- Joins a robot's forearm drive to its wrist hinge and houses the bevel gears between. Origin: wrist centre; x toward the tool, y along the hinge.
- Rear: bolts to a rotating carrier, 164 mm across, face at x = −233, with ten M10 threads on a 148 mm circle.
- Inside, on x: two bearings 50 x 80 x 16, at x = −90 to −74 and −200 to −184, with a circlip and shim behind.
- Hinge, one side: a reducer carrier at y = −52, with an 84 mm pilot, six M10 screws and four 10 mm pins on a 108 mm circle.
- Other side: a bearing 50 x 80 x 16 at y = 40 to 56, then an 8 mm seal.
- Bevel gears need a 78 mm bore round both axes.
- Ahead of x = −190 a fork swings ±125° round it: stay within y −56 to 67, and within z ±52 or 71 mm of the hinge axis.
- 3.3 kN m peak about either axis. Greased inside, coolant outside. 600 a year.

Two crossing bores in little space make this a cored casting. The fork allows the neck about 104 mm of height, and the bearings take 80 of it. Walls are therefore thin, and I choose ductile iron over aluminium for stiffness.

The neck is 106 by 100 mm with 22 mm corners, which leaves 10 mm above and below the bore. At 3.3 kN m it bends with under 30 MPa. At 125° the fork passes it with about 2.5 mm.

The hinge barrel has a 65 mm radius, 6 mm inside the fork's sweep, and runs from y = −52 to 64.

The rear flange is 184 mm across. Its recess centres on the carrier, and ten M10 screws pass through 33 mm of iron. Their heads bear on a turned ring, so only that band of the cast back is machined.

Both bearings on x sit in one bore, cut from the rear in a single setting, which keeps them in line. The barrel's underside has a flat with two grease plugs, one in and one out.

CAD program (CadQuery, mm):

```python
"""Wrist body."""

import math
import cadquery as cq

FOREARM = 1280
STOCK = 3  # machining allowance on castings
LEAD = 0.5  # lead-in chamfer
PLAY = 0.05
SNUG = 0.012
BEARING = {6010: (50, 80, 16)}
CIRCLIP, CIRCLIP_PLAY = {80: (83.5, 2.5, 7)}, 0.15  # DIN 472 by bore: groove, thickness, width
SHIM = 1  # DIN 988 rings are picked to suit, from 0.5 to 1.5 thick


def polar(r, angle):
    return r * math.cos(math.radians(angle)), r * math.sin(math.radians(angle))


def groups_of(r, groups, offsets, start=0):
    return [polar(r, start + 360 * k / groups + a) for k in range(groups) for a in offsets]


R4_OUT_R, R4_OUT_SPOTS = 82, groups_of(74, 2, (-21, -7, 7, 21, 90))
R5_OUT_SPOTS = groups_of(54, 3, (-14, 14))
J5_DOWEL, J5_DOWEL_SPOTS = (10, 24), [polar(54, a) for a in (-75, -45, 45, 75)]  # spring pins, which share the J5 torque with the screws
CARRIER_PILOT = 4
J4_FACE = 1047
WRIST_FLANGE, WRIST_FLANGE_R, NECK, BARREL_R, BARREL_Y = (J4_FACE - FOREARM - 3, -200), 92, (53, 50, 22), 65, (-52, 64)
MITRE_ROOM, FORK_SEAL = 39.5, (50, 80, 8)
J5_BEARINGS_Z = (73 + SHIM, 184)
WRIST_CIRCLIP_X = -J5_BEARINGS_Z[1] - BEARING[6010][2] - SHIM
FORK_BEARING_Y = BARREL_Y[1] - FORK_SEAL[2] - BEARING[6010][2]
BARREL_PLUGS, BARREL_FLAT = [(-16, 0), (16, 0)], 1 - BARREL_R  # grease in and out


def tip(d, angle=140):
    """The length of a drill's point."""
    return d / 2 / math.tan(math.radians(angle / 2))


def drilled(plane, spots, steps, drill=None):
    """Holes down from a plane, in steps of (diameter, depth), with a drill's point at the bottom."""
    profile, top = [(0, 0.5)], 0.5
    for d, depth in steps:
        profile += [(d / 2, top), (d / 2, -depth)]
        top = -depth
    profile.append((0, top - tip(drill or steps[-1][0])))
    hole = cq.Workplane("XZ").polyline(profile).close().revolve(360, (0, 0, 0), (0, 1, 0)).val()
    return plane.pushPoints(spots).eachpoint(lambda loc: hole.moved(loc), True)


# casting
y, z, r = NECK
rim = 9
flange = (
    cq.Workplane("XY")
    .moveTo(WRIST_FLANGE[0], 0)
    .lineTo(WRIST_FLANGE[0], WRIST_FLANGE_R)
    .lineTo(WRIST_FLANGE[1] + STOCK - rim, WRIST_FLANGE_R)
    .tangentArcPoint((WRIST_FLANGE[1], WRIST_FLANGE_R - rim + math.sqrt(rim**2 - (rim - STOCK) ** 2)), relative=False)
    .lineTo(WRIST_FLANGE[1], 63)
    .lineTo(WRIST_FLANGE[1] + 14, 46)
    .lineTo(WRIST_FLANGE[1] + 14, 0)
    .close()
    .revolve(360, (0, 0, 0), (1, 0, 0))
)
neck = (
    cq.Workplane("YZ", origin=(WRIST_FLANGE[1] - 5, 0, 0))
    .rect(2 * y, 2 * z)
    .extrude(5 - WRIST_FLANGE[1])
    .edges("|X")
    .fillet(r)
)
barrel = (
    cq.Workplane("XZ", origin=(0, BARREL_Y[1], 0))
    .circle(BARREL_R)
    .extrude(BARREL_Y[1] - BARREL_Y[0] + STOCK)
)
body = flange.union(neck).union(barrel)

# the flat under the grease plugs, and the barrel's face, which also skims the neck
flat = cq.Workplane("XY").box(40, 130, 5, centered=(True, True, False)).translate((0, 5, BARREL_FLAT - 5))
face = cq.Workplane("XZ", origin=(0, BARREL_Y[0], 0)).circle(BARREL_R + 2).extrude(STOCK + 1)
body = body.cut(flat).cut(face)

# bore along the wrist: reducer seat, bearings, circlip groove and room for the mitre gear
seat_r = R4_OUT_R + PLAY / 2
bearing_r = (BEARING[6010][1] - SNUG) / 2
groove_r = CIRCLIP[80][0] / 2
seat_x = J4_FACE - FOREARM
shoulder = -J5_BEARINGS_Z[0]
room_r, room_x = MITRE_ROOM - 0.5, shoulder + 6
wrist_bore = (
    cq.Workplane("XY")
    .moveTo(WRIST_FLANGE[0], 0)
    .lineTo(WRIST_FLANGE[0], seat_r + LEAD)
    .lineTo(WRIST_FLANGE[0] + LEAD, seat_r)
    .lineTo(seat_x, seat_r)
    .lineTo(seat_x, bearing_r + LEAD)
    .lineTo(seat_x + LEAD, bearing_r)
    .lineTo(WRIST_CIRCLIP_X - CIRCLIP[80][1], bearing_r)
    .lineTo(WRIST_CIRCLIP_X - CIRCLIP[80][1], groove_r)
    .lineTo(WRIST_CIRCLIP_X + CIRCLIP_PLAY, groove_r)
    .lineTo(WRIST_CIRCLIP_X + CIRCLIP_PLAY, bearing_r)
    .lineTo(shoulder, bearing_r)
    .lineTo(shoulder, 37.5 + LEAD)
    .lineTo(shoulder + LEAD, 37.5)
    .lineTo(room_x + 2 - math.sqrt(2**2 - (37.5 - room_r + 2) ** 2), 37.5)
    .threePointArc((room_x + 2 - math.sqrt(2), room_r - 2 + math.sqrt(2)), (room_x + 2, room_r))
    .lineTo(-12, room_r)
    .lineTo(-12, 0)
    .close()
    .revolve(360, (0, 0, 0), (1, 0, 0))
)

# bore along the barrel: carrier pilot, room for the mitre gear, fork bearing and seal
barrel_bore = (
    cq.Workplane("XY")
    .polyline([
        (0, BARREL_Y[0]),
        (42 + LEAD, BARREL_Y[0]),
        (42, BARREL_Y[0] + LEAD),
        (42, BARREL_Y[0] + CARRIER_PILOT + 1),
        (MITRE_ROOM, BARREL_Y[0] + CARRIER_PILOT + 1),
        (MITRE_ROOM, FORK_BEARING_Y - 8),
        (36.5, FORK_BEARING_Y - 5),
        (36.5, FORK_BEARING_Y),
        (bearing_r, FORK_BEARING_Y),
        (bearing_r, BARREL_Y[1] - LEAD),
        (bearing_r + LEAD, BARREL_Y[1]),
        (0, BARREL_Y[1]),
    ])
    .close()
    .revolve(360, (0, 0, 0), (0, 1, 0))
)
body = body.cut(wrist_bore).cut(barrel_bore)

# screw holes through the flange
flange_holes = (
    cq.Workplane("YZ", origin=(seat_x - 0.5, 0, 0))
    .pushPoints(R4_OUT_SPOTS)
    .circle(11 / 2)
    .extrude(WRIST_FLANGE[1] - seat_x + 1.5)
)
body = body.cut(flange_holes)

# tapped holes and reamed dowel holes for the J5 reducer
barrel_face = cq.Workplane("XZ", origin=(0, BARREL_Y[0], 0))
body = body.cut(drilled(barrel_face, R5_OUT_SPOTS, [(10, 21), (8.5, 25)]))
body = body.cut(drilled(barrel_face, J5_DOWEL_SPOTS, [(J5_DOWEL[0], J5_DOWEL[1] / 2 + 1)], J5_DOWEL[0] - 0.3))

# grease ports
body = body.cut(drilled(cq.Workplane("YX", origin=(0, 0, BARREL_FLAT)), BARREL_PLUGS, [(12, 14), (10.5, 28)]))

# marks that stand in line with their neighbours' when a joint is at its zero
body = body.cut(drilled(cq.Workplane("XZ", origin=(0, -WRIST_FLANGE_R, 0)), [(WRIST_FLANGE[0] + 8, 0)], [(3, 2)]))
body = body.cut(drilled(cq.Workplane("XY", origin=(0, 0, BARREL_R)), [(0, BARREL_Y[1] - 6)], [(3, 2)]))

result = body
```
